We need the sleeve that carries a spindle motor's stator and takes about 2 kW from it into water: 4 l/min at 3 bar. Measure from its lower end, Z 0, which stands on a flange with a 4 mm pin projecting 5 mm, 54.3 mm from the axis on +Y.

Outside is a 120 mm housing bore. Water arrives at Z 30 and leaves at Z 182. Weep holes at Z 11 and 200 must show any leak before it gets in or out. The next part above begins at Z 213.

The stator core is 106.09 mm in diameter and occupies Z 48 to 178. Its coil heads are 98 mm across and reach 25 mm past each end. A 2 x 2 mm key stands half out of the core on +X. Motor torque is 12.7 Nm. The stator goes in from above. Build rate: 400 a year.

Heat has to cross the wall quickly and the stator has to stay gripped, so this is 6061-T6 turned from tube, with the stator shrunk into a 106 mm bore. The core stops on a 2 mm shoulder at Z 48. A wire-cut keyway takes the torque if heat loosens the fit.

A helix cut like a thread, 11 mm wide with a 19 mm lead, makes eight turns between two ring channels. The rings face inlet and outlet, so the jacket's angle doesn't matter to the water. The passage is about 36 mm², giving 1.8 m/s at 4 l/min. The helix leaves 3.7 mm of wall over most of the stator, and 2.4 mm at the keyway.

Two O-ring grooves at each end straddle the weep holes. The outside is turned to 119.9 mm because the shrink fit swells it by about 0.07 mm. At 212.6 mm long it clears the part above by 0.4 mm.

CAD program (CadQuery, mm):

```python
"""Cooling jacket."""

import cadquery as cq


def groove(radius, root, start, width):
    return [(radius, start), (root, start), (root, start + width), (radius, start + width)]


COVER_H = 12
NOSE_H = 52
FACE_Z = 135  # the spindle's face, above the tip of its tool holder
COVER_Z = FACE_Z + 6
NOSE_Z = COVER_Z + COVER_H
HOUSING_Z = NOSE_Z + NOSE_H
MOTOR_BORE = 120
NOSE_TOP = 64
JACKET_PIN = (0, 54.3)
WEEPS = [(0, 23), (0, 212)]  # weep holes between the paired O-rings, as (y, height above the housing's lower end, which is 12 below the jacket's)
JACKET_Z, JACKET_H, JACKET_R = NOSE_Z + NOSE_TOP, 212.6, MOTOR_BORE / 2 - 0.05  # the stator's shrink fit swells it by 0.07 across
CHANNEL_ROOT, CHANNEL_W, CHANNEL_LEAD, CHANNEL_TURNS, CHANNEL_Z = 56.5, 12, 19, 8, 24
STATOR_D, STATOR_SEAT = 106, 48
JACKET_RINGS = [HOUSING_Z + z + side - JACKET_Z for _, z in WEEPS for side in (-6, 6)]
JACKET_GROOVES = sorted(
    [(z - 2, 4, 57.6) for z in JACKET_RINGS]
    + [(CHANNEL_Z + k * CHANNEL_LEAD, CHANNEL_W, CHANNEL_ROOT) for k in (0, CHANNEL_TURNS)]
)
OUTSIDE = [
    (JACKET_R - 0.5, 0),
    (JACKET_R, 0.5),
    *[p for z, width, root in JACKET_GROOVES for p in groove(JACKET_R, root, z, width)],
    (JACKET_R, JACKET_H - 0.5),
    (JACKET_R - 0.5, JACKET_H),
]
INSIDE = [
    (51.5, 0),
    (51, 0.5),
    (51, STATOR_SEAT),
    (STATOR_D / 2 + 0.5, STATOR_SEAT),
    (STATOR_D / 2 + 0.5, STATOR_SEAT + 3),
    (STATOR_D / 2, STATOR_SEAT + 3),
    (STATOR_D / 2, JACKET_H - 1),
    (STATOR_D / 2 + 1, JACKET_H),
]
HELIX_ROOT, HELIX_W, HELIX_Z = CHANNEL_ROOT + 0.2, CHANNEL_W - 1, CHANNEL_Z + 0.5

jacket = (
    cq.Workplane("XZ")
    .polyline(OUTSIDE + INSIDE[::-1])
    .close()
    .revolve(360, (0, 0, 0), (0, 1, 0))
)

helix = cq.Wire.makeHelix(CHANNEL_LEAD, CHANNEL_LEAD, HELIX_ROOT)
one_turn = (
    cq.Workplane("XZ")
    .moveTo(HELIX_ROOT, 0)
    .rect(5, HELIX_W, centered=False)
    .sweep(cq.Workplane(obj=helix), isFrenet=True)
)
for turn in range(CHANNEL_TURNS):
    jacket = jacket.cut(one_turn.translate((0, 0, HELIX_Z + turn * CHANNEL_LEAD)))

keyway = (
    cq.Workplane("XY")
    .moveTo(52.1, 0)
    .rect(4.4, 2.2)
    .extrude(JACKET_H)
    .edges("|Z")
    .fillet(0.15)
)
jacket_pin = cq.Workplane("XY").moveTo(*JACKET_PIN).circle(4.3 / 2).extrude(7)

result = jacket.cut(keyway).cut(jacket_pin)
```
